This part puts an M8 thread behind the lips of an aluminium slot. It rolls in through the mouth, long edge first, and carries a sprung ball that presses on the slot's floor.

Heights are from the lips' underside, towards the floor; lengths are from the thread axis, along the slot.

- Slot: mouth 8.0 to 8.2 mm, lips 4.5 thick, floor at 7.5 to 8.0. It is 20 wide, upright for 2, then narrows at 45 degrees to an 8 wide floor.
- Thread: M8 x 1.25, 6H, through, central in the mouth; the screw comes from the mouth side.
- Ball: 5 mm, at 10.6 along. Its top stands at 8.3 when free, and it must retreat flush. Nothing else retains it.
- Spring: 4.7 outside, seated at 0.1, pushing up to 8 N.
- Screw tension: 15.6 kN.
- Length: 25 at most.
- Dry rooms, bare hands.
- 1,000,000 a year, machined one at a time.

At a million a year, only the ends and holes should be machined, so I have C45 bar cold drawn to the full section, part it off at 22 mm and mill all the holes in one clamping.

Convex flanks narrow the section from 13 mm to a slim back, so it rolls in and clears the sloping walls. A 7.8 mm step centres it in the mouth. The total height of 7.3 mm lets the step pass under a lip even when the floor is at 7.5.

The thread breaks into the flanks, so a countersink run across the back clears the part turns. The 2.4 and 4.05 mm of steel before and behind the thread bend at about 370 MPa, under the bar's 500 MPa yield.

The ball's pocket is 5.1 mm wide, with a flat floor 0.8 mm thick. After plating and loading, a punch stakes two lips over the ball, leaving 4.75 mm. That needs unhardened steel. Tumbling dulls the ends; zinc suits dry rooms.

The model, in build123d:

```python
"""Body. The nut; with staked=False, as it is before the ball goes in.

Z runs towards the slot's floor from the step's face, which lies 0.7 inside the mouth from the lips' underside.
Y runs along the slot from the end nearer the thread, 6.4 before the thread axis.
"""

from math import radians, tan
from build123d import *

LENGTH = 22
HEIGHT = 7.3
BASE_W = 13.6  # to the sharp corners of the flanks; 13 over their radii
BACK_W = 4
STEP_W = 7.8
STEP_H = 0.7
FLANK_R = 20
BACK_R = 1.2
EDGE_R = 0.5
STEP_R = 0.2
END_R = 0.15  # left by tumbling
THREAD_D = 8
THREAD_Y = 6.4
MOUTH_D = 8.2  # a 90 degree countersink, drawn across the back to reach both flanks
MOUTH_RUN = 4.8
LEAD_IN_D = 8.4  # countersink on the step side
BALL_Y = 17
POCKET_D = 5.1
FLOOR_Z = 0.8
STAKE_D = 5.7
STAKE_DEPTH = 0.3
LIP_ARC = 90  # one lip ahead of the ball and one behind it; the flanks leave a gap at each side
LIP_D = 4.75  # +-0.1; keeps the ball in, and meets it at 18 degrees, too steep to wedge when oiled
LIP_ANGLE = 25  # underside, from the pocket's wall
LIP_H = (POCKET_D - LIP_D) / 2 / tan(radians(LIP_ANGLE))


def section():
    """The drawn bar: step, shoulders, two convex flanks and the flat back."""
    with BuildSketch() as bar:
        with BuildLine():
            Polyline((0, 0), (STEP_W / 2, 0), (STEP_W / 2, STEP_H), (BASE_W / 2, STEP_H))
            RadiusArc((BASE_W / 2, STEP_H), (BACK_W / 2, HEIGHT), -FLANK_R)
            Line((BACK_W / 2, HEIGHT), (0, HEIGHT))
            mirror(about=Plane.YZ)
        make_face()
        for width, radius in ((BACK_W, BACK_R), (BASE_W, EDGE_R), (STEP_W, STEP_R)):
            fillet([v for v in bar.vertices() if abs(abs(v.X) - width / 2) < 1e-6], radius)
    return bar.sketch


staked = True

with BuildPart() as body:
    with BuildSketch(Plane.XZ):
        add(section())
    extrude(amount=-LENGTH)
    fillet(body.faces().filter_by(Plane.XZ).edges(), END_R)

    # Thread, with the screw's lead-in on the step side
    with Locations(Plane((0, THREAD_Y, 0), z_dir=(0, 0, -1))):
        CounterSinkHole(THREAD_D / 2, LEAD_IN_D / 2, counter_sink_angle=90)

    # Chamfer of the thread's mouth in the back and flanks
    with BuildSketch(Plane.XY.offset(HEIGHT)):
        with Locations((0, THREAD_Y)):
            SlotCenterToCenter(MOUTH_RUN, MOUTH_D)
    extrude(amount=-HEIGHT / 2, taper=45, mode=Mode.SUBTRACT)

    # Ball pocket, with a flat floor for the spring
    with Locations((0, BALL_Y, HEIGHT)):
        Hole(POCKET_D / 2, HEIGHT - FLOOR_Z)

    # The punch's ring, and the two lips that it drives in over the ball
    if staked:
        pocket_axis = Axis((0, BALL_Y, 0), (0, 0, 1))
        with BuildSketch(Plane.XZ.offset(-BALL_Y)):
            Polygon((STAKE_D / 2, HEIGHT - STAKE_DEPTH), (STAKE_D / 2, HEIGHT),
                    (STAKE_D / 2 - STAKE_DEPTH, HEIGHT), align=None)
        revolve(axis=pocket_axis, mode=Mode.SUBTRACT)
        for side in (90, 270):
            with BuildSketch(Pos(Y=BALL_Y) * Rot(Z=side - LIP_ARC / 2) * Plane.XZ.location):
                Polygon((POCKET_D / 2, HEIGHT - LIP_H), (POCKET_D / 2, HEIGHT), (LIP_D / 2, HEIGHT), align=None)
            revolve(axis=pocket_axis, revolution_arc=LIP_ARC)

result = body.part
```
